Two trailing casters carry the nose of a robotic mower. This part joins the swivelling stem to the wheel. Datum: the swivel axis at lawn level; x forward, z up, in millimetres.
- Stem: steel, 7.8 in diameter, its lower end at z 74. Its 13 mm collar rests on this part at z 88, and the two must not turn or part.
- Wheel: 70 in diameter, 24 wide, hub 26.8 long, centred at x −22, z 35.
- Axle: 5.9 in diameter, with 34.6 between its head and its clip, which both bear on this part.
- A fixed bearing flange begins at z 91.
- Load: 110 N upward at the wheel, from a knock downhill.
- Wet grass, grit and sun; 80,000 a year.

The wheel sits 22 mm behind the stem, so 110 N bends the joint with 2.4 N m. Glass-filled PA6 holds a pressed steel stem under that moment and is moulded in one shot with cheeks, crown and boss.

The stem is pressed into a 7.72 mm hole over 14 mm of length, in a boss whose top meets the collar at z 88. One long rib runs back from the boss along the crown, in the plane of the bending, and two short ones brace it sideways.

Crown and cheeks are 3 mm thick. The crown clears the wheel by 3 mm. The cheeks spread by 1° downward, so the core draws out between them, and at the axle they leave about 0.7 mm on each side of the hub. Outside they measure about 34.2 mm there, which fits between head and clip. The axle's holes are 6.1 mm, cored by a pin from each side.

The inside corners between crown and cheeks and round the boss's foot have a radius of 1.2 mm; the wheel stays clear of it. Sharp corners would more than double the stress that a knock brings there, and glass-filled PA6 cracks from such corners.

The part in FreeCAD (millimetres):

```python
"""Caster fork."""

import math
import FreeCAD as App
import Part
from FreeCAD import Vector

CASTER_R = 35
TRAIL = 22
STEM_D = 7.8
FORK_TOP = 88
COVE = 1.2  # radius of the inside corners


def tan(degrees):
    return math.tan(math.radians(degrees))


def across(points, y0, y1):
    """A side view (x, z), extruded from y0 to y1."""
    corners = [Vector(x, y0, z) for x, z in points]
    return Part.Face(Part.makePolygon(corners + corners[:1])).extrude(Vector(0, y1 - y0, 0))


def along(points, x0, x1):
    """An end view (y, z), extruded from x0 to x1."""
    corners = [Vector(x0, y, z) for y, z in points]
    return Part.Face(Part.makePolygon(corners + corners[:1])).extrude(Vector(x1 - x0, 0, 0))


FORK_CROWN = 76
FORK_HALF = 16.4
FORK_SIDE = [(-36, FORK_CROWN + 1), (-TRAIL - 8, CASTER_R - 8), (-TRAIL + 5, CASTER_R - 8), (11, 68), (11.5, FORK_CROWN + 1)]


def fork_body(wall):
    top, half = FORK_CROWN - wall, FORK_HALF - wall
    foot = half + (top - 20) * tan(1)
    return along([(-foot, 20), (foot, 20), (half, top), (-half, top)], -45, 25)


def rib(side):
    """An upright rib on the crown, cut to a side view (x, z) and thinning upward."""
    z0, z1 = FORK_CROWN - 1, FORK_TOP - 1
    thin = 1.1 - (z1 - z0) * tan(0.6)
    blade = along([(-1.1, z0), (1.1, z0), (thin, z1), (-thin, z1)], -40, 20)
    return blade.common(across(side, -2, 2))


def make_caster_fork():
    side = across(FORK_SIDE, -20, 20)
    side = side.makeFillet(6, [e for e in side.Edges if e.BoundBox.ZMax < CASTER_R - 7 and e.BoundBox.YLength > 39])
    part = fork_body(0).cut(fork_body(3)).common(side)

    boss_z = FORK_CROWN - 1
    boss_h = FORK_TOP - boss_z
    boss = Part.makeCone(13.4 / 2 + boss_h * tan(1), 13.4 / 2, boss_h, Vector(0, 0, boss_z))
    part = part.fuse(boss).removeSplitter()

    # between crown and cheeks, and round the boss's foot
    coves = []
    for e in part.Edges:
        at = e.CenterOfMass
        cheek = abs(at.z - (FORK_CROWN - 3)) < 0.001 and abs(at.y) > FORK_HALF - 3.1
        foot = isinstance(e.Curve, Part.Circle) and abs(at.z - FORK_CROWN) < 0.001
        if cheek or foot:
            coves.append(e)
    part = part.makeFillet(COVE, coves)

    z0, z1 = FORK_CROWN - 1, FORK_TOP - 1
    h = 1.2 / (0.85 - tan(0.6))  # height of the gusset's outer end
    gusset = rib([(5, z0), (15, z0), (15 - h * tan(0.6), z0 + h), (6, z1), (5, z1)])
    h = 1.6 / (1 - 0.4 * tan(0.6))  # height of the long rib's outer end
    spine = rib([(-33, z0), (-5, z0), (-5, z1), (-7, z1), (-33 + h * tan(0.6), z0 + h)])
    gussets = [gusset.rotated(Vector(0, 0, 0), Vector(0, 0, 1), a) for a in (90, 270)]
    part = part.multiFuse(gussets + [spine]).removeSplitter()

    stem = Part.makeCylinder((STEM_D - 0.08) / 2, FORK_TOP + 1 - 70, Vector(0, 0, 70))
    axle = Part.makeCylinder(6.1 / 2, 40, Vector(-TRAIL, -20, CASTER_R), Vector(0, 1, 0))
    return part.cut(stem).cut(axle)


result = make_caster_fork()
Part.show(result)
```
